A racing quadcopter carries its 185 g battery strapped against the flat underside of an aluminium plate, and two of these pads, one ahead of the strap and one behind, must stop the pack from sliding in hard turns and crashes. Measured from the plate's centre, the strap, which is drawn shut round the plate when there is no pack, needs the room within 9 mm fore and aft; the plate's edge runs through (8.5, 16), (11, 22.4), (20, 32.4), (32.3, 24.3) and (16, 8) mm and is mirrored left to right. A window through the plate's middle reaches 10 mm fore and aft and 8.5 mm to each side. Screw heads 5.5 mm wide at (15.25, ±15.25) must stay within reach of a key, and the tips of M3 screws stand 0.5 mm out of the plate at (24.1, ±24.1) and mustn't touch the pack; 3,000 pads are needed a year.

Grip and a little thickness are all that's needed, so the pad is a flat piece of self-adhesive EPDM sheet, cut on a steel-rule die.

The sheet is 1 mm thick. The screw tips stand out by 0.5 mm, so the pack rests 0.5 mm clear of them before the rubber gives. The outline passes 1.7 mm inside those tips, so the rubber lies flat.

The pad starts 9.5 mm from the centre, beside the strap. It widens into a lobe on each side, where the plate is broad, and a 5.5 mm neck joins the lobes so that they are placed as one piece. The neck overhangs the edge of the window by 0.5 mm and sticks to the plate over the other 5 mm, which is enough, as the lobes do the gripping. Two 6 mm holes leave the 5.5 mm screw heads open to the key. All outer corners are rounded, which gives the adhesive no sharp tip to peel from.

The model, in FreeCAD:

```python
"""Battery pad."""

import math

import FreeCAD as App
import Part
from FreeCAD import Vector

STACK_PITCH = 30.5  # standard flight stack square, M3
GRIP_T, GRIP_HOLE_D = 1, 6  # the holes let the stack screws through
GRIP_CORNERS = [(9.5, 15.5, 2), (12, 22, 6), (17.5, 28, 2), (24.5, 17.8, 2), (15, 8.4, 9)]


def across_x(corners):
    return [(x, -y, r) for x, y, r in reversed(corners)]


def outline(corners):
    """A polygon from corners (x, y, radius)."""
    points = [Vector(x, y, 0) for x, y, r in corners]
    arcs = []
    for i, (x, y, r) in enumerate(corners):
        p = points[i]
        to_last = (points[i - 1] - p).normalize()
        to_next = (points[(i + 1) % len(points)] - p).normalize()
        inward = (to_last + to_next).normalize()
        half = to_last.getAngle(to_next) / 2
        setback = r / math.tan(half)
        start = p + to_last * setback
        middle = p + inward * (r / math.sin(half) - r)
        end = p + to_next * setback
        arcs.append((start, middle, end))

    edges = []
    for i, (start, middle, end) in enumerate(arcs):
        edges.append(Part.Arc(start, middle, end).toShape())
        edges.append(Part.LineSegment(end, arcs[(i + 1) % len(arcs)][0]).toShape())
    return Part.Face(Part.Wire(edges))


pad = outline(GRIP_CORNERS + across_x(GRIP_CORNERS)).extrude(Vector(0, 0, GRIP_T))
for y in (STACK_PITCH / 2, -STACK_PITCH / 2):
    pad = pad.cut(Part.makeCylinder(GRIP_HOLE_D / 2, GRIP_T + 2, Vector(STACK_PITCH / 2, y, -1)))

result = pad
Part.show(result)
```
